This is the top housing of a micro servo. It closes the gear room and fixes the servo to the airframe. Z = 0 is the mounting face; X = 0 is the gear pin, at mid-length.

- Airframe: opening 27 x 13.1 mm, two 2 mm screws 33.2 mm apart.
- Gear pin: 1.2 mm, top at Z = 10.8; needs support above Z = 9.0.
- Output axis at X = -6. Its gear is 9.66 mm across, up to Z = 7.4. A rib on it, 1 mm wide, reaches 4.75 mm out and up to Z = 8.3. It points to -X at neutral and must stop 90° either way.
- Output bush: 6.25 mm across, Z = 8.5 to 10.7, its top end coned to 5.1 mm. The 4.78 mm shaft passes through.
- Other wheels: up to 10.04 mm across, below Z = 4.7; on the pin, a 3.54 mm pinion with its collar, below Z = 9.0.
- Deck: 24.4 x 11.3 mm, top at Z = 0.6; pin and bush must align with it.
- Case: 26.5 x 12.6 mm outside with 1 mm corners; it meets this piece at Z = 0.
- Case screws: 1.2 mm, 23.6 x 9.4 mm pattern, heads 2.0 x 0.6 mm seated at Z = 6.2.

Loads: 67 N sideways at the bush, 0.17 N m on the stop. Quantity: 50,000 a year.

The largest load enters at the bush and leaves at the airframe screws, so I put the mounting tabs on this piece. They are 1.4 mm thick and 39 mm overall, with 2.6 mm holes.

PA6-GF30, injection moulded, makes the stepped shape in one shot. The flat top is at 6.8 mm; a 12 mm turret rises only over the output gear, with a smaller one over the pin. Inside, the turret's 10.1 mm room clears the gear by 0.2 mm.

Seats for bush and pin are cored small and reamed in one jig. Six crush ribs press 0.04 mm into the deck's edge, so cover and deck share a centre in the jig and in the servo.

Two lugs, 1.0 mm thick, meet the rib a quarter turn from neutral. At a mean radius of about 4 mm the stop force is 0.17 / 0.004 = 42 N. Screw heads sink into 2.2 mm recesses.

The part in FreeCAD (millimetres):

```python
"""Cover."""

import math
import FreeCAD as App
import Part
from FreeCAD import Vector

LENGTH, WIDTH = 26.5, 12.6
WALL, DRAFT = 1.0, 0.5
SLOPE = math.tan(math.radians(DRAFT))
CORNER_R = 1.0
TOP_R = 0.4
ROOM_L, ROOM_W = LENGTH - 2 * WALL, WIDTH - 2 * WALL
ROOM_CORNER_R, INSIDE_R = 0.6, 0.3
REBATE_W = 11.4  # across the side walls' rebates, which hold the deck's rim
DRILL_POINT = 0.3  # length of a 118 degree point, in diameters
COVER_H = 6.8
TAB_SPAN, TAB_T, TAB_R, TAB_EDGE_R = 39.0, 1.4, 0.7, 0.25
TAB_HOLE_D, TAB_HOLE_PITCH = 2.6, 33.2
TURRET_D, SMALL_TURRET_D, TURRET_TOP, TURRET_R = 12.0, 6.0, 10.8, 0.5
DISC_D, SMALL_DISC_D, DISC_TOP, WAIST_R = 9.8, 3.4, 11.3, 0.8
PIN_BOSS_D, PIN_BOSS_TOP, BOSS_R = 2.5, 12.2, 0.3
SHAFT_HOLE_D = 5.1
TURRET_ROOM_D, SMALL_ROOM_D, SMALL_ROOM_TOP = 10.1, 4.1, 9.0
RIB_X, RIB_R, RIB_CRUSH = 8.5, 0.3, 0.04  # crush ribs that centre the cover on the deck
SCREW_PITCH = (23.6, 9.4)
SCREW_HEAD_H = 0.6
RECESS_D = 2.2
CLEAR_D = 1.4
COVER_COLUMN_D = 3.4
SCREW_SEAT_Z = COVER_H - SCREW_HEAD_H

GEAR_MODULE, THIRD_PINION_TEETH, OUTPUT_GEAR_TEETH = 0.3, 9, 31
OUTPUT_X = -GEAR_MODULE * (THIRD_PINION_TEETH + OUTPUT_GEAR_TEETH) / 2
EDGE = 0.1
GEAR_PIN_D = 1.2
GEAR_PIN_L = 12.0
GEAR_PIN_Z = -1.2
PIN_SEAT_TOP = GEAR_PIN_Z + GEAR_PIN_L + 2 * EDGE
BUSH_SEAT_D = 6.2
BUSH_Z = 8.5
BUSH_L = 2.2
BUSH_BOSS_D = 8.0
BUSH_SEAT_TOP = BUSH_Z + BUSH_L - DRILL_POINT * (BUSH_SEAT_D - SHAFT_HOLE_D)  # where the seat's conical shoulder begins
STOP_W = 1.0
STOP_LUG_T, STOP_LUG_Z = 1.0, 7.6
DECK_T = 1.2
DECK_PLAY = 0.05
DECK_TOP = DECK_T / 2


def unit(v):
    return Vector(v).normalize()


def turned(points, x=0):
    """Solid turned about the vertical axis at x, from (diameter, z) corners."""
    corners = [Vector(x + d / 2, 0, z) for d, z in points]
    half = Part.Face(Part.makePolygon(corners + corners[:1]))
    return half.revolve(Vector(x, 0, 0), Vector(0, 0, 1), 360)


def four_corners(quarter, z):
    """Closed outline from the arcs of its corner at +x +y, mirrored to the other corners and joined by lines."""
    corners = []
    for sx, sy in ((1, 1), (-1, 1), (-1, -1), (1, -1)):
        points = [Vector(sx * p.x, sy * p.y, z) for p in quarter]
        if sx * sy < 0:
            points.reverse()
        corners.append(points)
    edges = []
    for i, points in enumerate(corners):
        for j in range(0, len(points) - 1, 2):
            edges.append(Part.Arc(points[j], points[j + 1], points[j + 2]).toShape())
        edges.append(Part.LineSegment(points[-1], corners[(i + 1) % 4][0]).toShape())
    return Part.Wire(edges)


def top_edges(part):
    top = part.BoundBox.ZMax
    return [e for e in part.Edges if e.BoundBox.ZMin > top - EDGE]


def rounded_block(length, width, corner_r, height, top_r):
    """Drafted block with rounded corners and a rounded top edge"""
    def outline(inset, z):
        x, y, r = length / 2 - inset, width / 2 - inset, corner_r - inset
        k = r * (1 - math.sqrt(0.5))
        return four_corners([Vector(x, y - r, 0), Vector(x - k, y - k, 0), Vector(x - r, y, 0)], z)

    block = Part.makeLoft([outline(0, 0), outline(height * SLOPE, height)], True, True)
    return block.makeFillet(top_r, top_edges(block))


def room(column_d, depth):
    """The hollow of the cover, from the seam to its rounded floor, with a screw column in each corner"""
    column = Vector(SCREW_PITCH[0] / 2, SCREW_PITCH[1] / 2, 0)
    reach = column_d / 2 + ROOM_CORNER_R
    # Centres of the roundings between column and end wall, and column and side wall
    ax = ROOM_L / 2 - ROOM_CORNER_R
    a = Vector(ax, column.y - math.sqrt(reach ** 2 - (ax - column.x) ** 2), 0)
    by = ROOM_W / 2 - ROOM_CORNER_R
    b = Vector(column.x - math.sqrt(reach ** 2 - (by - column.y) ** 2), by, 0)
    to_a, to_b = unit(a - column), unit(b - column)

    def outline(inset, z):
        r = ROOM_CORNER_R - inset
        return four_corners([
            a + Vector(r, 0, 0),
            a + unit(Vector(1, 0, 0) - to_a) * r,
            a - to_a * r,
            column + unit(to_a + to_b) * (column_d / 2 + inset),
            b - to_b * r,
            b + unit(Vector(0, 1, 0) - to_b) * r,
            b + Vector(0, r, 0),
        ], z)

    hollow = Part.makeLoft([outline(0, 0), outline(depth * SLOPE, depth)], True, True)
    return hollow.makeFillet(INSIDE_R, top_edges(hollow))


def pin_seat(d, mouth, floor):
    """Blind seat for the gear pin, with its lead-in and the drill's point"""
    return turned([(0, mouth), (d + 2 * EDGE, mouth), (d, mouth + EDGE), (d, floor), (0, floor + DRILL_POINT * d)])


def keyhole(z, large_d, small_d, inset=0):
    """A round about the output and one about the gear pin, blended at their waist."""
    output = Vector(OUTPUT_X, 0, 0)
    large, small = large_d / 2 + WAIST_R, small_d / 2 + WAIST_R
    along = (large ** 2 - small ** 2 + OUTPUT_X ** 2) / (2 * abs(OUTPUT_X))
    waist = Vector(OUTPUT_X + along, math.sqrt(large ** 2 - along ** 2), 0)
    to_output, to_pin = unit(output - waist), unit(waist * -1)
    r = WAIST_R + inset
    blend = [waist + to_output * r, waist + unit(to_output + to_pin) * r, waist + to_pin * r]
    upper = [Vector(p.x, p.y, z) for p in blend]
    lower = [Vector(p.x, -p.y, z) for p in blend]
    far_left = Vector(OUTPUT_X - large_d / 2 + inset, 0, z)
    far_right = Vector(small_d / 2 - inset, 0, z)
    return Part.Wire([
        Part.Arc(upper[0], far_left, lower[0]).toShape(),
        Part.Arc(lower[0], lower[1], lower[2]).toShape(),
        Part.Arc(lower[2], far_right, upper[2]).toShape(),
        Part.Arc(upper[2], upper[1], upper[0]).toShape(),
    ])


def rectangle(x, length, width, z):
    """Rectangle centred on (x, 0)"""
    l, w = length / 2, width / 2
    return Part.makePolygon([Vector(x - l, -w, z), Vector(x + l, -w, z), Vector(x + l, w, z), Vector(x - l, w, z), Vector(x - l, -w, z)])


ceiling, turret_ceiling, bush_top = COVER_H - WALL, TURRET_TOP - WALL, BUSH_Z + BUSH_L
tabs = rounded_block(TAB_SPAN, WIDTH, TAB_R, TAB_T, TAB_EDGE_R)
body = rounded_block(LENGTH, WIDTH, CORNER_R, COVER_H, TOP_R)
cover = tabs.fuse(body).removeSplitter()
for x in (-TAB_HOLE_PITCH / 2, TAB_HOLE_PITCH / 2):
    cover = cover.cut(Part.makeCylinder(TAB_HOLE_D / 2, TAB_T, Vector(x, 0, 0)))

# Turrets over the output gear and the last pinion
turret_h = TURRET_TOP - ceiling
turret = Part.makeLoft([
    keyhole(ceiling, TURRET_D, SMALL_TURRET_D),
    keyhole(TURRET_TOP, TURRET_D, SMALL_TURRET_D, turret_h * SLOPE),
], True, True)
turret = turret.makeFillet(TURRET_R, top_edges(turret))
disc = Part.Face(keyhole(TURRET_TOP, DISC_D, SMALL_DISC_D)).extrude(Vector(0, 0, DISC_TOP - TURRET_TOP))
disc = disc.makeFillet(BOSS_R, top_edges(disc))
pin_boss = Part.makeCylinder(PIN_BOSS_D / 2, PIN_BOSS_TOP - DISC_TOP, Vector(0, 0, DISC_TOP))
pin_boss = pin_boss.makeFillet(BOSS_R, top_edges(pin_boss))
for part in (turret, disc, pin_boss):
    cover = cover.fuse(part).removeSplitter()

# Gear room; the corner columns hold the deck down
cover = cover.cut(room(COVER_COLUMN_D, ceiling))

# Rebate for the deck's rim, with six crush ribs that take up its play
rib_in = RIB_R - DECK_PLAY - RIB_CRUSH
rebate = Part.makeBox(ROOM_L, REBATE_W, DECK_TOP, Vector(-ROOM_L / 2, -REBATE_W / 2, 0))
ribs = [(sx * RIB_X, sy * (REBATE_W / 2 + rib_in)) for sx in (-1, 1) for sy in (-1, 1)]
ribs += [(sx * (ROOM_L / 2 + rib_in), 0) for sx in (-1, 1)]
for x, y in ribs:
    rebate = rebate.cut(Part.makeCylinder(RIB_R, DECK_TOP, Vector(x, y, 0)))
cover = cover.cut(rebate)

turret_room_h = turret_ceiling - ceiling + INSIDE_R
cover = cover.cut(Part.makeCone(TURRET_ROOM_D / 2, TURRET_ROOM_D / 2 - turret_room_h * SLOPE, turret_room_h,
                                Vector(OUTPUT_X, 0, ceiling - INSIDE_R)))
small_room_h = SMALL_ROOM_TOP - ceiling
cover = cover.cut(Part.makeCone(SMALL_ROOM_D / 2, SMALL_ROOM_D / 2 - small_room_h * SLOPE, small_room_h,
                                Vector(0, 0, ceiling)))

# Bush boss, and two lugs that the output gear's stop meets a quarter turn from neutral
boss_slope = math.tan(math.radians(2 * DRAFT))
boss_h = turret_ceiling - BUSH_Z
bush_boss = Part.makeCone(BUSH_BOSS_D / 2 - boss_h * boss_slope, BUSH_BOSS_D / 2, boss_h, Vector(OUTPUT_X, 0, BUSH_Z))
cover = cover.fuse(bush_boss).removeSplitter()
lug_x = OUTPUT_X + (STOP_W + STOP_LUG_T) / 2
lug_inset = (turret_ceiling - STOP_LUG_Z) * boss_slope
lugs = Part.makeLoft([
    rectangle(lug_x, STOP_LUG_T - 2 * lug_inset, TURRET_ROOM_D + EDGE - 2 * lug_inset, STOP_LUG_Z),
    rectangle(lug_x, STOP_LUG_T, TURRET_ROOM_D + EDGE, turret_ceiling),
], True, True)
cover = cover.fuse(lugs).removeSplitter()
cover = cover.cut(turned([
    (0, STOP_LUG_Z),
    (BUSH_SEAT_D + 4 * EDGE, STOP_LUG_Z),
    (BUSH_SEAT_D, BUSH_Z + EDGE),
    (BUSH_SEAT_D, BUSH_SEAT_TOP),
    (SHAFT_HOLE_D, bush_top),
    (SHAFT_HOLE_D, DISC_TOP),
    (0, DISC_TOP),
], OUTPUT_X))

# Seat of the gear pin, without play
cover = cover.cut(pin_seat(GEAR_PIN_D, SMALL_ROOM_TOP, PIN_SEAT_TOP))

for x in (-SCREW_PITCH[0] / 2, SCREW_PITCH[0] / 2):
    for y in (-SCREW_PITCH[1] / 2, SCREW_PITCH[1] / 2):
        cover = cover.cut(Part.makeCone(CLEAR_D / 2, CLEAR_D / 2 - SCREW_SEAT_Z * SLOPE, SCREW_SEAT_Z, Vector(x, y, 0)))
        cover = cover.cut(Part.makeCylinder(RECESS_D / 2, SCREW_HEAD_H, Vector(x, y, SCREW_SEAT_Z)))

result = cover
Part.show(result)
```
